A tilting rack on a laboratory shaker holds 24 glass test tubes, 16 mm across and up to 30 g when full, in two rows 28 mm apart at 25 mm pitch; 1,000 racks a year each need one part that stops the tubes' lower ends from shifting more than 0.4 mm sideways. Measured up from the upper face of the rack's floor, a 1 mm stainless 304 channel 60 mm wide inside with 15.5 mm flanges, the round tube bottoms stand in 14 mm holes, the straight walls begin at 3.9 mm, springs between the rows push each tube outward with about 3 N at 15.6 mm, and a hole plate supports the tubes at 32.5 mm. The springs hang down to 11.3 mm, floor screws leave 305 mm of length free, and the rack is washed, wiped with 70% ethanol and autoclaved at 121 °C.

The spring pushes each tube's lower end outward with 3 × 16.9 / 27 = 1.9 N. A 30 g tube weighs only 0.3 N, so with little friction its round bottom could ride up out of the 14 mm seat. A second sheet above the floor therefore takes this push on the straight wall.

Its underside sits 5 mm above the floor, 1.1 mm past the start of the straight wall. The 24 holes are 16.6 mm, which leaves 0.3 mm a side around a 16 mm tube. Between neighbouring holes in a row 8.4 mm of sheet remains.

The part is a channel 59.6 mm wide outside, in the 60 mm between the floor's flanges. Either channel can come out 0.2 mm off in bending, so a guide of the full 60 mm could be up to 0.4 mm too wide to go in. The spot welds pull the 0.2 mm gap on each side shut. Loose in that gap, the guide could be welded 0.2 mm off centre, and a tube could then shift 0.3 + 0.2 = 0.5 mm. So while the two are welded, a stepped peg near each end, a close fit in a 14 mm seat and in the 16.6 mm hole above it, must hold them in line within 0.1 mm, which keeps the shift to 0.4 mm. Its own flanges are 10.5 mm high and end flush with the floor's, giving 8.5 mm of flat overlap for spot welds. At 300 mm long it stays 2.5 mm clear of the screws at each end.

Laser cutting and two bends need no special tool at 1,000 a year. Stainless 304, 1 mm thick like the floor, welds to it and withstands ethanol and steam.

The model, in build123d:

```python
"""Rack guide; z = 0 is its underside, 5 mm above the upper face of the rack's floor."""

from build123d import *

CLEAR = {3: 3.4, 4: 4.5, 5: 5.5, 6: 6.6}  # screw holes, ISO 273 medium


def corners(x, y):
    return [(-x, -y), (x, -y), (x, y), (-x, y)]


RACK_W = 62
RACK_FLANGE = 16.5
RACK_T = 1
TUBE_PITCH = 25
TUBE_ROWS = 28
TUBE_N = 12
GUIDE_HOLE, GUIDE_Z = 16.6, 6  # holds the tube's wall just above its round bottom; GUIDE_Z counts from the underside of the 1 mm floor
GUIDE_GAP = 0.2  # on each side, for errors in bending; the spot welds pull it shut
GUIDE_W, GUIDE_H, GUIDE_L = RACK_W - 2 * (RACK_T + GUIDE_GAP), RACK_FLANGE - GUIDE_Z, TUBE_N * TUBE_PITCH
RACK_SCREWS = corners(20, 154)


def section(points, t):
    """Section of a sheet bent at an inside radius of one thickness; its outer corners run anticlockwise."""
    with BuildSketch() as sketch:
        with BuildLine():
            FilletPolyline(points, radius=2 * t)
            offset(amount=t, side=Side.LEFT)
        make_face()
    return sketch.sketch


def channel(width, height, length, t):
    """A U along y that stands on z = 0."""
    with BuildPart() as part:
        with BuildSketch(Plane.XZ):
            add(section([(-width / 2, height), (-width / 2, 0), (width / 2, 0), (width / 2, height)], t))
        extrude(amount=length / 2, both=True)
    return part.part


def rack_holes(d, screws=RACK_SCREWS):
    with BuildSketch() as sketch:
        with GridLocations(TUBE_ROWS, TUBE_PITCH, 2, TUBE_N):
            Circle(d / 2)
        for at in screws:
            with Locations(at):
                Circle(CLEAR[3] / 2)
    return sketch.sketch


with BuildPart() as part:
    add(channel(GUIDE_W, GUIDE_H, GUIDE_L, RACK_T))
    extrude(rack_holes(GUIDE_HOLE, ()), RACK_T, mode=Mode.SUBTRACT)

result = part.part
```
